The forearm of an 80 kg robot joins the roll drive to the wrist and houses two wrist motors. Datum: wrist centre, X toward the tool, bend axis Y; mm.

- Rear face x = −684: pilot 90, 200 across, twelve M8 on 174, dowel 8 at y = −87
- Wrist: 148 across, 136 wide, turns ±120° about Y; buffers 15 high stop its nose (radius 67) at ±122°, 109 out
- Bend reducer: flange 159 × 12 on y = −86, pilot 130, sixteen M6 on 146
- Opposite, a bearing 100 across at y = 75.6 to 85.6
- Motors 80 square, 152 long, along Y, on plates at y = −86 and 86, x = −215 and −335; M6 at ±54 by ±30, ±3 of belt adjustment
- Belts at y = ±123, 15 wide, under removable covers
- A cable coil 113 across behind the motors
- 3300 N m of bending at the rear
- As light as possible; 300 a year

A hollow, light link with a fork at one end is a sand casting's job, so this is A356 round one core, milled on the rear flange and both sides.

The rear is a round neck, 146 outside with 7 mm walls. Its 132 bore clears the cable coil, and 3300 N m bends it with 3.3 × 10⁶ / 101,000 = 33 MPa. It swells into a bay that takes the motors crosswise through windows of 86 × 116, which leave 3 mm either way for belt adjustment.

The fork's gap is 140, 2 mm clear of the wrist on each side. Each tine is 16 thick. The far seat, 100, is smaller than the near one, 130, so a tool can reach it through the near tine and bore both in line.

The belt rooms open outward, and their rims at y = ±112 are faced to take the covers. A rib in the crotch carries the two buffers square to the wrist's nose.

The part in build123d (millimetres):

```python
"""Forearm."""

import math
from functools import cache
from typing import NamedTuple
from build123d import *

FOREARM_LENGTH = 1050  # elbow to wrist centre
STOCK = 3  # on cast faces that are machined
DRAFT = math.tan(math.radians(1.2))
LEAD = 0.6  # lead-in chamfer of seats
BLEND = 8  # between the bodies of a casting
CUTTER_R = 10  # corner of a milled pocket
DRILL_POINT, JIG_POINT = math.tan(math.radians(20)), math.tan(math.radians(31))
PITCH = {3: 0.5, 4: 0.7, 5: 0.8, 6: 1, 8: 1.25, 10: 1.5, 12: 1.75, 16: 2, 20: 2.5}
TAP_DRILL = {3: 2.5, 4: 3.3, 5: 4.2, 6: 5, 8: 6.8, 10: 8.5, 12: 10.2, 16: 14}
CLEAR = {3: 3.4, 4: 4.5, 5: 5.5, 6: 6.6, 8: 9, 10: 11, 12: 13.5, 16: 17.5, 20: 22}
X, Y, Z = Vector(1, 0, 0), Vector(0, 1, 0), Vector(0, 0, 1)
UP = (Align.CENTER, Align.CENTER, Align.MIN)


class Reducer(NamedTuple):
    """A cycloidal reducer. Its flange starts at z = 0, the spigot lies below and the output face above."""
    name: str
    grams: int
    od: float
    flange: float
    body: float
    spigot: float
    top: float
    out: float
    carrier: float
    pcd: float
    count: int
    screw: int
    out_pcd: float
    out_count: int
    out_screw: int
    dowel: int
    bore: float
    skirt: float = 0  # room for a seal behind the rear bearing


class Holes(NamedTuple):
    """Like holes in a face. kind: through, blind, tapped, tapped through, reamed or jig reamed.
    head: a counterbore's size and depth, and its cone if a twist drill makes it. fine: the pitch of a fine thread."""
    plane: Plane
    spots: list
    d: float
    depth: float
    kind: str
    head: tuple = ()
    fine: float = 0

    @property
    def pitch(self):
        return self.fine or PITCH[self.d]

    @property
    def tap_drill(self):
        return self.d - self.fine if self.fine else TAP_DRILL[self.d]


class Bore(NamedTuple):
    """Steps of (diameter, depth, lead-in) below a face; hole is what the core leaves under the last one."""
    plane: Plane
    steps: list
    hole: float = 0
    through: bool = False


class Flat(NamedTuple):
    """A machined face: a disc, a ring (with inner) or a rectangle (with width)."""
    plane: Plane
    size: float
    width: float = 0
    inner: float = 0


def facing(way, x=0.0, y=0.0, z=0.0):
    """The plane through a point that looks along way."""
    return Plane((x, y, z), x_dir=Y if way.X else X, z_dir=way)


def polar(radius, degrees):
    return radius * math.cos(math.radians(degrees)), radius * math.sin(math.radians(degrees))


def circle_of(pcd, count, first=0.0):
    return [polar(pcd / 2, first + 360 * k / count) for k in range(count)]


def corners(x, y):
    return [(x, y), (-x, y), (-x, -y), (x, -y)]


ROLL_RATIO = 32.5
BEND_RATIO = 105
ROLL_GEAR = Reducer(f"hollow cycloidal reducer size 100, {ROLL_RATIO} to 1, 980 N m, roller main bearings for 3300 N m of tilt", 15500, 208, 18, 172, 42, 38, 49, 152, 194, 16, 8, 124, 12, 10, 8, 44)
BEND_GEAR = Reducer(f"cycloidal reducer size 42, {BEND_RATIO} to 1, 412 N m", 6300, 159, 12, 130, 5, 54, 60, 112, 146, 16, 6, 88, 10, 10, 8, 25)
FORK_BEARING = (80, 100, 10)
BUFFER_H = 15
BUFFER_M = 10
BUFFER_STUD = 10


def case_spots(gear):
    return circle_of(gear.pcd, gear.count, 180 / gear.count)


def gauge_hole(plane):
    """One of the two at each axis; a gauge with two pins drops into them at the axis's zero."""
    return Holes(plane, [(0, 0)], 4, 7, "jig reamed")


def buffer_hole(plane):
    return Holes(plane, [(0, 0)], BUFFER_M, BUFFER_STUD + 3, "tapped")


def rounded_box(x0, x1, y0, y1, r):
    return [(x1 - r, y0 + r, r), (x1 - r, y1 - r, r), (x0 + r, y1 - r, r), (x0 + r, y0 + r, r)]


ADAPTER_R, ADAPTER_X, ADAPTER_PILOT = 100, (325, 366), (90, 8)  # x from the elbow
NECK_END, NECK_FLANGE, NECK_R, NECK_WALL = ADAPTER_X[1] - FOREARM_LENGTH, 22, 73, 7
FLARE_X, BAY, CROTCH_X = (-505, -385), (100, 80), -135  # the bay's half width and half height
CHEEK = [(-370, 0, 91), (0, 0, 102)]
CHEEK_Y, CHEEK_ROUND, CHEEK_RIM = (62, 112), 26, 22
TINE_Y, DECK_Y = 70, 86  # a tine's inner face; the floor of the belt room
BAY_BOSS = (-219, 0, 16, 86)
BAY_PAD, BAY_PAD_Z = rounded_box(-425, -375, 38, 76, 8), 103
BEND_OVERRUN, BEND_STOP_X, BEND_RIB_W = 122, 109, 21  # where the wrist meets its buffers; how far along its nose; half the width of their rib in the crotch
COVER_INSET = 13
COVER_SPOTS = [(CHEEK[0][0] - CHEEK[0][2] + COVER_INSET, 0), (CHEEK[1][2] - COVER_INSET, 0), *[(x, s * z) for x, z in ((-340, 79), (-198, 83), (-56, 87)) for s in (1, -1)]]
BELT_PITCH = 5
PULLEY_TEETH = (28, 40)
BELT_TEETH = (120, 168)
PLATE = (132, 96)
PLATE_BOLT = (54, 30)
MOTOR_WINDOW = (43, 58)


def belt_centres(teeth):
    r1, r2 = (n * BELT_PITCH / (2 * math.pi) for n in PULLEY_TEETH)
    free = teeth * BELT_PITCH - math.pi * (r1 + r2)
    return (free + math.sqrt(free ** 2 - 8 * (r2 - r1) ** 2)) / 4


BEND_DECK, FLANGE_DECK = (facing(Y * s, -belt_centres(n), DECK_Y * s) for s, n in zip((-1, 1), BELT_TEETH))
RIMS = [facing(Y * s, y=CHEEK_Y[1] * s) for s in (-1, 1)]
RIM_HOLES = [Holes(rim, COVER_SPOTS, 5, 12, "tapped") for rim in RIMS]
BEND_SEAT = Bore(RIMS[0], [(BEND_GEAR.od + 3, CHEEK_Y[1] - DECK_Y, 0), (BEND_GEAR.body, CHEEK_Y[1] - TINE_Y + 4, LEAD)], through=True)
BEND_CASE_HOLES = Holes(facing(-Y, y=-DECK_Y), case_spots(BEND_GEAR), 6, DECK_Y - TINE_Y, "tapped through")
FORK_SEAT = Bore(RIMS[1], [(BEND_GEAR.od + 3, CHEEK_Y[1] - DECK_Y, 0), (FORK_BEARING[1], CHEEK_Y[1] - TINE_Y + 4, LEAD)], through=True)  # plain, to be bored through the other tine
FORK_CAP_HOLES = Holes(facing(Y, y=DECK_Y), circle_of(113, 6), 5, DECK_Y - TINE_Y, "tapped through")
DECK_FACES = [Flat(deck, PLATE[0] + 8, PLATE[1] + 8) for deck in (BEND_DECK, FLANGE_DECK)]
DECK_HOLES = [Holes(deck, corners(*PLATE_BOLT), 6, DECK_Y - TINE_Y, "tapped through") for deck in (BEND_DECK, FLANGE_DECK)]
DECK_TIES = [Holes(facing(Y * s, y=(DECK_Y + STOCK) * s), [(x, z) for x in (-275, -153) for z in (59, -59)], 6.6, 45, "through") for s in (-1, 1)]  # they hold the casting on the mill
NECK_FACE = facing(-X, NECK_END)
NECK_SEAT = Bore(NECK_FACE, [(ADAPTER_PILOT[0], NECK_FLANGE + 2, LEAD)], through=True)
NECK_SPOTS = circle_of(174, 12, 15)
NECK_HOLES = Holes(NECK_FACE, NECK_SPOTS, CLEAR[8], NECK_FLANGE, "through")
NECK_DOWEL = Holes(NECK_FACE, [(-87, 0)], ROLL_GEAR.dowel, 10, "reamed")
NECK_BACK, NECK_CUTTER, NECK_PATH = 2, (63, 6), (108.5, 70.5)  # stock under the screws' washers; the disc cutter that takes it off, and the radius and half angle of its two arcs
COIL_R = 46
COIL_CLIP_BOLT = 20
CLAMP_X, CLAMP_RIB = -508, (18, 10)  # the face of the rib in the neck for the cable coil's clip, and the rib's width and thickness
CLAMP_HOLE = Holes(facing(-X, CLAMP_X, COIL_R - COIL_CLIP_BOLT).rotated((180, 0, 0)), [(0, 0)], 6, CLAMP_RIB[1], "tapped through")
NECK_TIES = Holes(NECK_FACE, [(0, 90), (0, -90)], 5, NECK_FLANGE, "through", (14, 6, JIG_POINT))  # they hold the casting on the mill
NOSE_R = 67
FOREARM_GAUGE = gauge_hole(facing(Z, 0, 100, CHEEK[1][2]))


def bend_stop(side):
    """A buffer's seat in the fork's crotch, which faces the nose at the end of its swing."""
    along, across = (Vector(x, 0, z * side) for x, z in (polar(1, BEND_OVERRUN), polar(1, BEND_OVERRUN + 90)))
    return Plane(along * BEND_STOP_X + across * (NOSE_R + BUFFER_H), x_dir=Y, z_dir=-across)


BEND_BUFFER_HOLES = [buffer_hole(bend_stop(side)) for side in (1, -1)]


def turned(profile):
    """What an outline of (radius, z) sweeps about Z."""
    with BuildPart() as part:
        with BuildSketch(Plane.XZ):
            Polygon(*profile, align=None)
        revolve(axis=Axis.Z)
    return part.part


def tube(outer, inner, z0, z1):
    return turned([(inner / 2, z0), (outer / 2, z0), (outer / 2, z1), (inner / 2, z1)])


def spot(along, u, v, w):
    return Vector(*{"z": (u, v, w), "y": (u, w, v), "x": (w, u, v)}[along])


def wrap(circles, inset=0.0, along="z", w=0.0):
    """The outline that runs anticlockwise round circles (u, v, radius); one of negative radius makes a hollow."""
    normals, edges = [], []
    for (u0, v0, r0), (u1, v1, r1) in zip(circles, circles[1:] + circles[:1]):
        normals.append(math.atan2(v1 - v0, u1 - u0) - math.acos((r0 - r1) / math.hypot(u1 - u0, v1 - v0)))

    def on(k, angle):
        u, v, r = circles[k % len(circles)]
        return spot(along, u + (r - inset) * math.cos(angle), v + (r - inset) * math.sin(angle), w)

    for k, leave in enumerate(normals):
        arrive = normals[k - 1]
        turn = (leave - arrive) % math.tau - (math.tau if circles[k][2] < 0 else 0)
        edges += [Edge.make_three_point_arc(on(k, arrive), on(k, arrive + turn / 2), on(k, leave)), Edge.make_line(on(k, leave), on(k + 1, leave))]
    return Wire(edges)


def slab(outline, rows, along="z"):
    """A drafted prism: rows give (place along the axis, inset of the outline)."""
    return Solid.make_loft([wrap(outline, inset, along, w) for w, inset in rows], ruled=True)


def drafted(outline, start, end, along="z", edge=0.0):
    """A prism that narrows from start to end, where its edge is rounded."""
    solid = slab(outline, [(start, 0), (end, abs(end - start) * DRAFT)], along)
    return solid.fillet(edge, solid.faces().sort_by(Axis((0, 0, 0), spot(along, 0, 0, end - start)))[-1].edges()) if edge else solid


def oval(x, y0, y1, z0, z1, fullness):
    """A section across X: an ellipse at fullness 2, nearly a box at 5."""
    def swell(t):
        return math.copysign(abs(t) ** (2 / fullness), t)
    points = [(x, (y0 + y1 + (y1 - y0) * swell(c)) / 2, (z0 + z1 + (z1 - z0) * swell(s)) / 2) for c, s in circle_of(2, 24, -82.5)]
    return Wire([Edge.make_spline(points, periodic=True, parameters=list(range(25)))])


def place(plane, spots):
    return [plane.location * Pos(*s) for s in spots]


def drill(*patterns):
    """Cuts holes in the part being built."""
    for holes in patterns:
        r, deep = holes.d / 2, -holes.depth
        profile = [(0, 2), (r, 2)] if not holes.head else [(0, 2), (holes.head[0] / 2, 2), (holes.head[0] / 2, -holes.head[1]), (r, -holes.head[1] - sum(holes.head[2:]) * (holes.head[0] / 2 - r))]
        if holes.kind == "tapped":
            core, floor = holes.tap_drill / 2, deep - 3 * holes.pitch
            profile += [(r, deep), (core, deep), (core, floor), (0, floor - core * DRILL_POINT)]
        elif holes.kind == "reamed":
            profile += [(r, deep), (r - 0.1, deep), (r - 0.1, deep - 1), (0, deep - 1 - (r - 0.1) * DRILL_POINT)]
        elif holes.kind in ("blind", "jig reamed"):
            profile += [(r, deep), (0, deep - r * (DRILL_POINT if holes.kind == "blind" else JIG_POINT))]
        else:
            profile += [(r, deep - 2), (0, deep - 2)]
        shape = turned(profile)
        add([at * shape for at in place(holes.plane, holes.spots)], mode=Mode.SUBTRACT)


def bore(*bores):
    """Cuts stepped bores, each seat with its lead-in."""
    for plane, steps, _, _ in bores:
        profile, above = [(0, STOCK + 1), (steps[0][0] / 2 + steps[0][2], STOCK + 1)], 0
        for k, (d, depth, lead) in enumerate(steps):
            profile += [(d / 2 + lead, -above), (d / 2, -above - lead)] if lead else [(d / 2, -above)] * bool(k)
            profile.append((d / 2, -depth))
            above = depth
        add(plane * turned(profile + [(0, -above)]), mode=Mode.SUBTRACT)


def skim(*flats):
    """Takes the stock off machined faces."""
    for plane, size, width, inner in flats:
        stock = slab(rounded_box(-size / 2, size / 2, -width / 2, width / 2, CUTTER_R), [(0, 0), (STOCK + 1, 0)]) if width else tube(size, inner, 0, STOCK + 1)
        add(plane * stock, mode=Mode.SUBTRACT)


def cored(bores, length=0):
    """The room that a core leaves for a bore, with stock all round; its hole runs on to length."""
    profile, above = [(0, STOCK + 1)], STOCK + 1
    for d, depth, _ in bores.steps:
        if depth > STOCK:
            profile += [(d / 2 - STOCK, above), (d / 2 - STOCK, STOCK - depth)]
            above = STOCK - depth
    if length:
        profile += [(bores.hole / 2, above), (bores.hole / 2, -length)]
    return bores.plane * turned(profile + [(0, profile[-1][1])])


def neck_loft(start, end, wall, width):
    """The neck, which swells from a tube into the motor bay."""
    sections = []
    for k in range(19):
        x = start + (end - start) * k / 18
        t = min(max((x - FLARE_X[0]) / (FLARE_X[1] - FLARE_X[0]), 0), 1)
        t = t * t * (3 - 2 * t)
        w, h = NECK_R - wall + (width - NECK_R + wall) * t, NECK_R - wall + (BAY[1] - NECK_R) * t
        sections.append(oval(x, -w, w, -h, h, 2 + 3 * t))
    return Solid.make_loft(sections)


@cache
def forearm_skin():
    with BuildPart() as cheek:
        add(slab(CHEEK, [(CHEEK_Y[0], 0), (CHEEK_Y[1] + STOCK, 0)], "y"))
        fillet(cheek.faces().sort_by(Axis.Y)[0].edges(), CHEEK_ROUND)
    with BuildPart() as flange:
        rear = -NECK_FLANGE - NECK_BACK
        add(turned([(0, STOCK), (ADAPTER_R, STOCK), (ADAPTER_R, rear), (NECK_R + 5, rear), (NECK_R - 2, rear - 9), (0, rear - 9)]))
        fillet([e for e in flange.edges().filter_by(GeomType.CIRCLE) if e.radius > NECK_R + 6 and e.center().Z < 0], 4)
    with BuildPart() as skin:
        add(neck_loft(NECK_END + NECK_FLANGE - 4, CROTCH_X + 20, 0, BAY[0]))
        add([NECK_FACE * flange.part, cheek.part, mirror(cheek.part, Plane.XZ, mode=Mode.PRIVATE)])
        x, y, r, top = BAY_BOSS
        add(Pos(x, y) * turned([(0, BAY[1] - 4), (r + 2, BAY[1] - 4), (r, top), (0, top)]))
        fillet(skin.edges(Select.NEW), BLEND / 2)
        add(slab(rounded_box(CROTCH_X, 200, -TINE_Y, TINE_Y, 14), [(-110, -110 * DRAFT), (0, 0), (110, -110 * DRAFT)]), mode=Mode.SUBTRACT)  # the fork's gap
        fillet([e for e in skin.edges().filter_by(GeomType.BSPLINE) if e.bounding_box().min.Y > CHEEK_Y[0] and e.center().X < CROTCH_X and e.is_interior], BLEND)
        split(bisect_by=Plane.XZ, keep=Keep.BOTTOM)
        mirror(about=Plane.XZ)
        add(drafted(BAY_PAD, BAY[1] - 25, BAY_PAD_Z, edge=4))
        rib = slab(rounded_box(CROTCH_X - 10, CROTCH_X + 19, -BEND_RIB_W, BEND_RIB_W, 3), [(-BAY[1], BAY[1] * DRAFT), (0, 0), (BAY[1], BAY[1] * DRAFT)])
        for holes in BEND_BUFFER_HOLES:
            rib = rib.split(holes.plane, keep=Keep.BOTTOM)
        add(rib)
    return skin.part


@cache
def forearm_room():
    with BuildPart() as room:
        add(neck_loft(NECK_END + NECK_FLANGE - 3, CROTCH_X - 12, NECK_WALL, TINE_Y))
        half = CLAMP_RIB[0] / 2
        add(CLAMP_HOLE.plane * slab(rounded_box(-NECK_R, half, -half, half, half - 1), [(-CLAMP_RIB[1], 0), (0, 0)]), mode=Mode.SUBTRACT)
        add([cored(NECK_SEAT), NECK_FACE * tube(ADAPTER_PILOT[0] - 2 * STOCK, 0, -NECK_FLANGE - 5, 0)])
        for side in (1, -1):  # belt rooms
            add(slab(CHEEK, [((DECK_Y + STOCK) * side, CHEEK_RIM + 1), ((CHEEK_Y[1] + STOCK + 1) * side, CHEEK_RIM)], "y"))
        for deck in (BEND_DECK, FLANGE_DECK):  # windows for the motors
            w, h = MOTOR_WINDOW
            add(slab(rounded_box(deck.origin.X - w, deck.origin.X + w, -h, h, 8), [(-DECK_Y - 10, 0), (DECK_Y + 10, 0)], "y"))
        add([facing(Y) * tube(BEND_GEAR.body - 2 * STOCK, 0, -DECK_Y - 10, -TINE_Y + 1), facing(Y) * tube(FORK_SEAT.steps[-1][0] - 2 * STOCK, 0, TINE_Y - 1, DECK_Y + 10)])
    return room.part


with BuildPart() as forearm:
    add(forearm_skin())
    add(forearm_room(), mode=Mode.SUBTRACT)
    for plane in (*RIMS, NECK_FACE):
        add(plane * Box(1200, 400, 10, align=UP, mode=Mode.PRIVATE), mode=Mode.SUBTRACT)
    skim(*DECK_FACES)
    with BuildSketch(NECK_FACE.offset(-NECK_FLANGE)):  # seats of the neck screws' washers
        for middle in (0, 180):
            SlotArc(Edge.make_circle(NECK_PATH[0], start_angle=middle - NECK_PATH[1], end_angle=middle + NECK_PATH[1]), NECK_CUTTER[0])
    extrude(amount=-NECK_CUTTER[1], mode=Mode.SUBTRACT)
    bore(BEND_SEAT, FORK_SEAT, NECK_SEAT)
    drill(*RIM_HOLES, BEND_CASE_HOLES, FORK_CAP_HOLES, *DECK_HOLES, *DECK_TIES, NECK_HOLES, NECK_TIES, NECK_DOWEL, *BEND_BUFFER_HOLES, CLAMP_HOLE, FOREARM_GAUGE)

result = forearm.part
```
